Datum: the belt's mid-plane, square to the axle.

- Turns a toothed belt round at the far end of an axis, and guides it on both sides.
- Belt: HTD, 5 mm pitch, 10 mm wide, teeth inward; its drive pulley has 16 teeth and is 24.3 mm outside.
- Bearings: two 688 (8 x 16 x 5 mm) side by side, from -5 to +5 mm. They are pushed in from the + side.
- On the - side the axle is 10 mm thick, and a fixed collar of 16 mm begins at -8.5 mm.
- A separate steel ring, 30 mm outside, 19.1 mm inside and 1.5 mm thick, guides the belt on the + side. It must be held for good, without screws.
- Load: two strands of 150 N; 225 rpm.
- 600 a year.

The belt's teeth face this pulley, so a smooth rim would carry it on its tooth tips and make it cog. I give it the drive pulley's 16 teeth on a 12 mm track.

One flange, 30 x 1.5 mm, is turned in one piece with the body. The other side stays open so that the teeth can be cut from there. The steel ring then goes on a 19 mm spigot, smaller than the 19.9 mm tooth roots, so it seats flat against the tooth ends. A thin lip on the spigot is staked over it and spreads to about 20.3 mm. The lip's bore is 17.6 mm, so the 16 mm bearings still pass.

Their seat is bored to 15.99 mm for a press fit and ends at a shoulder with a 13.5 mm hole, clear of the axle. The body ends at -7.5 mm, 1 mm from the collar.

It is turned from 6061 bar, leaving about 2 mm under the teeth, and stays uncoated.

CAD program (build123d, mm):

```python
"""Return pulley. It has the drive pulley's teeth. Its lip is staked down over the loose flange, and spreads as it shortens."""

import math
from build123d import *

RIGHT = (1, 0, 0)
FRONT = (0, -1, 0)
UP = (0, 0, 1)
PULLEY_TEETH = 16
PULLEY_D = 24.3
TOOTH_W = 3.2
TOOTH_H = 2.2
BEARING = {6001: (12, 17, 17.5, 28, 8), 688: (8, 10.6, 11, 16, 5)}  # bore, inner ring, outer ring's bore, outside, width
(BEARING_D, BEARING_W), (RETURN_BEARING_D, RETURN_BEARING_W), AXLE_D = BEARING[6001][3:], BEARING[688][3:], BEARING[688][0]
PULLEY_FLANGE, RETURN_TRACK = (30, 1.5), 12
RETURN_SPIGOT_D, RETURN_LIP = 19, (17.6, 1, 0.5)  # the lip's bore, and its height before and after staking


def toward(at, direction=UP):
    """A direction of the place at, in the frame round it."""
    return (at * Pos(*direction)).position - at.position


def span(ends):
    return ends[1] - ends[0]


def about(width, centre=0):
    return centre - width / 2, centre + width / 2


def outline(corners, plane=Plane.XY):
    """A sketch through corners (u, v), or (u, v, radius) where they are rounded."""
    ends = []
    for before, here, after in zip([corners[-1], *corners], corners, [*corners[1:], corners[0]]):
        point = Vector(*here[:2])
        back, on = ((Vector(*other[:2]) - point).normalized() for other in (before, after))
        radius, half = here[2] if len(here) > 2 else 0, math.radians(back.get_angle(on)) / 2
        reach = radius / math.tan(half)
        crown = point + (back + on).normalized() * (radius / math.sin(half) - radius) if radius else None
        ends.append((point + back * reach, crown, point + on * reach))
    with BuildSketch(plane) as sketch:
        with BuildLine():
            for (start, crown, end), (following, _, _) in zip(ends, [*ends[1:], ends[0]]):
                if crown is not None:
                    ThreePointArc(start, crown, end)
                if (following - end).length > 1e-6:
                    Line(end, following)
        make_face()
    return sketch.sketch


def rounded(corners, radius):
    return [(*corner[:2], radius) for corner in corners]


def rectangle(us, vs, radius=0):
    return rounded([(us[0], vs[0]), (us[1], vs[0]), (us[1], vs[1]), (us[0], vs[1])], radius)


def turned(profile, at=Location(), mode=Mode.ADD):
    """Revolves a profile of (diameter, z) or (diameter, z, corner radius) about the z axis of at."""
    plane = Plane(at.position, x_dir=toward(at, RIGHT), z_dir=toward(at, FRONT))
    revolve(outline([(p[0] / 2, *p[1:]) for p in profile], plane), Axis(at.position, toward(at)), mode=mode)


def tooth_gaps(d, teeth, width, depth, ends):
    """Round-bottomed gaps for an HTD belt; the first lies on +x."""
    with BuildSketch(Plane.XY.offset(ends[0])) as gaps, PolarLocations(d / 2, teeth):
        SlotOverall(2 * depth, width)
    extrude(gaps.sketch, span(ends), mode=Mode.SUBTRACT)


RETURN_HALF, RETURN_SEAT = RETURN_TRACK / 2 + PULLEY_FLANGE[1], RETURN_BEARING_D - 0.01  # N7
RETURN_INSIDE = [(RETURN_LIP[0], RETURN_HALF), (RETURN_SEAT, RETURN_HALF - 0.8), (RETURN_SEAT, -RETURN_BEARING_W),
                 (13.5, -RETURN_BEARING_W), (13.5, -RETURN_HALF)]
RETURN_OUTSIDE = [(RETURN_SPIGOT_D, RETURN_TRACK / 2), (PULLEY_D, RETURN_TRACK / 2), (PULLEY_D, -RETURN_TRACK / 2),
                  (PULLEY_FLANGE[0], -RETURN_TRACK / 2), (PULLEY_FLANGE[0], -RETURN_HALF)]
lip = RETURN_LIP[2]

hole, top = RETURN_LIP[0], RETURN_HALF + lip
spread = math.sqrt(hole ** 2 + (RETURN_SPIGOT_D ** 2 - hole ** 2) * RETURN_LIP[1] / lip)
with BuildPart() as part:
    turned([(RETURN_SPIGOT_D, RETURN_HALF), *RETURN_OUTSIDE, *RETURN_INSIDE[::-1]])
    turned(rectangle((hole, spread), (RETURN_HALF, top)))
    tooth_gaps(PULLEY_D, PULLEY_TEETH, TOOTH_W, TOOTH_H, about(RETURN_TRACK))

result = part.part
```
